Forearm plate for a gripper jaw, 32 a year. It joins the upper arm at the elbow and carries a small slide rail.

Origin at the elbow's centre, v along the forearm, u across. The upper-arm plate lies on one face; two 4 mm hollow sleeves at (-2.4, -2.4) and (2.4, 2.4) go through both plates and take up to 5 N m. On the other face is a 2.5 mm liner, and on that the rail: 9 mm wide, from v = 6.3 to 56.2, held by M3 screws that come from the rail's side at v = 24 and 44. Upper arm and liner stand 3 mm apart, and this plate fills that gap. It works indoors in wood dust.

The gap sets the thickness at 3 mm, so I choose the outline and the alloy. The plate is 15 mm wide, 3 mm beyond the rail on each side, and runs from v = -7.5 to 57 so that the whole rail is backed.

The sleeves sit 6.8 mm apart. 5 N m puts about 740 N on each, or 61 MPa on the 4 x 3 mm bearing area. The holes are reamed, because slack there would show at the jaw's tip.

The rail screws thread straight into the plate. Only 3 mm of M3 thread is available, six turns, which is the reason for 7075-T6. Routed from sheet, it needs no second side. The elbow corner is bevelled.

The part in CadQuery (millimetres):

```python
"""Outer link, the forearm plate.

x runs along u and z along v, with the elbow's centre at x = 90, z = 0; y = 0 is the middle of the thickness.
"""

import cadquery as cq

SLEEVE = (3.1, 4, 5.8)  # the elbow's hollow dowels: bore, outside, length
LINK_W, LINK_T = 15, 3
ELBOW, FOREARM = 90, 57
ELBOW_HOLES = [(ELBOW - 2.4, -2.4), (ELBOW + 2.4, 2.4)]
RAIL_HOLES = [(ELBOW, 24), (ELBOW, 44)]

HALF = LINK_W / 2
KNEE = [(ELBOW, -HALF), (ELBOW + HALF, 0)]  # the two ends of the elbow's bevel

link = (
    cq.Workplane("XZ")
    .polyline([(ELBOW - HALF, -HALF), *KNEE, (ELBOW + HALF, FOREARM), (ELBOW - HALF, FOREARM)])
    .close()
    .extrude(LINK_T / 2, both=True)
    .faces("<Y")
    .workplane(origin=(0, 0, 0))
    .pushPoints(ELBOW_HOLES)
    .hole(SLEEVE[1])
    .pushPoints(RAIL_HOLES)
    .hole(3)
)

result = link
```
